A tiny friction hinge needs a journal that also fixes how far its screw can go in. The moving link is 1.5 mm thick with a 1.75 mm bore and turns against a flat nylon boss. The screw is a 1.0 mm thread-forming type with a 2.8 mm wafer head. Between the head and the link lies a rubber ring of 1.6 mm bore and 0.6 mm cord, which should be squeezed by a little under a quarter so that the joint holds its pose. The technician drives the screw by feel until it stops. There are eight such hinges in a product, so 160 a year, used indoors and turned by hand.

Length is the size that matters, because the screw clamps this piece and the ring gets what remains. For 23% squeeze the ring's space is 0.6 × 0.77 = 0.46 mm. Added to the 1.5 mm link, that makes the sleeve 1.96 mm long. A length short by 0.05 mm would raise the squeeze from 0.14 to 0.19 mm, so both ends are faced square.

The outside is 1.7 mm: 0.05 mm of running play in the link's bore, and a light stretch for the ring, which keeps it in place during assembly. The bore is 1.05 mm for the 1.0 mm screw, leaving a wall of 0.33 mm.

Brass tube is drawn to such sizes, so the lathe only faces it and parts it off. It runs well against nylon and, unlike a plastic spacer, doesn't creep under the screw's clamp.

The part in FreeCAD (millimetres):

```python
"""Leg sleeve."""

import FreeCAD as App
import Part
from FreeCAD import Vector

HIP = dict(screw=1.0, sleeve=1.7, ring=0.6, tongue=1.5)  # ring: the O-ring's cord
RING_SQUEEZE = 0.23
SCREW_PLAY = 0.05


def grip(hinge):
    """From the boss to the screw's head: the sleeve's length."""
    return round(hinge["tongue"] + hinge["ring"] * (1 - RING_SQUEEZE), 2)


hinge = HIP

journal = Part.makeCylinder(hinge["sleeve"] / 2, grip(hinge))
bore = Part.makeCylinder((hinge["screw"] + SCREW_PLAY) / 2, grip(hinge) + 2, Vector(0, 0, -1))

result = journal.cut(bore)
Part.show(result)
```
